- Holds one side of a small gear drive under the deck of a robot car. Each car has two drives with one of these on each side: 20,000 a year.
- Datum: on the drive's flat side, midway between its two M3 through holes; z is up. The holes are at z = ±8.75.
- The drive's top touches the deck's underside at z = 11.2. The deck's top is at z = 14.2, but its sheet thickness strays by a few tenths.
- The deck has a slot of 3.5 x 10.3 mm above the datum, the short side across the drive. It is open on the side away from the drive: on the wheel side at the deck's edge, 2.5 mm from the drive's face, and on the other side into an opening for the nuts.
- On the wheel side a tyre runs 5.0 mm from the drive's face, and a screw head 1.65 mm high must fit in between.
- The floor is at z = -32.5.
- Load: pulling off a wheel or pushing it on puts 40 N along the axle. The open slots hold a bracket only toward the drive, so one takes it all: the inner one when the wheel comes off, the outer one when it goes on. A 20 N hand over one wheel tilts the drive and pulls this part down with up to 18 N.

A T that drops through the deck's slot needs no fixing of its own there. The 14 mm head overlaps the 10.3 mm slot by 1.85 mm a side, and the 10 mm stem reaches down past both screws.

It is a flat profile, so it is laser-cut from 3 mm acrylic. Sheet and screw head take 4.65 of the 5.0 mm beside the tyre.

The deck's thickness varies, so the screw holes are slots, 3.3 mm wide and 0.8 mm longer than wide. The head is set down on the deck first and the screws are tightened afterwards.

At the upper slot 6.7 mm of width is left. With 40 N on this bracket, half of it at the lower screw, bending there is 20 N x 17.5 mm = 350 N·mm on 10 mm³. That is 35 MPa, half of acrylic's strength of about 70 MPa, which will do for a short pull. The 18 N downward pull on 20 mm² adds only 0.9 MPa.

The model, in build123d:

```python
"""Motor bracket. T bracket; its origin lies between the two screw holes.

Drawn flat: y here is the brief's z (up), and the face on z = 0 lies on the drive.
"""

from build123d import *

TYRE_R = 32.5
BOX_H = 22.4
MOUNT_PITCH = 17.5
SHEET = 3
UNDER = TYRE_R + BOX_H / 2
DECK = UNDER + SHEET
M3_CLEAR = 3.3
BRACKET_W = 10
BRACKET_HEAD = (14, 6)
BRACKET_FOOT = 4
BRACKET_SET = 0.8
CUT = Mode.SUBTRACT

shoulder, foot = DECK - TYRE_R, -MOUNT_PITCH / 2 - BRACKET_FOOT
with BuildPart() as bracket:
    with BuildSketch() as outline:
        with Locations((0, foot)):
            Rectangle(BRACKET_W, shoulder - foot, align=(Align.CENTER, Align.MIN))
        with Locations((0, shoulder)):
            Rectangle(*BRACKET_HEAD, align=(Align.CENTER, Align.MIN))
        levels = outline.vertices().group_by(Axis.Y)
        fillet(levels[0] + levels[-1], 1.5)
        with Locations((0, MOUNT_PITCH / 2), (0, -MOUNT_PITCH / 2)):
            SlotCenterToCenter(BRACKET_SET, M3_CLEAR, rotation=90, mode=CUT)
    extrude(amount=SHEET)

result = bracket.part
```
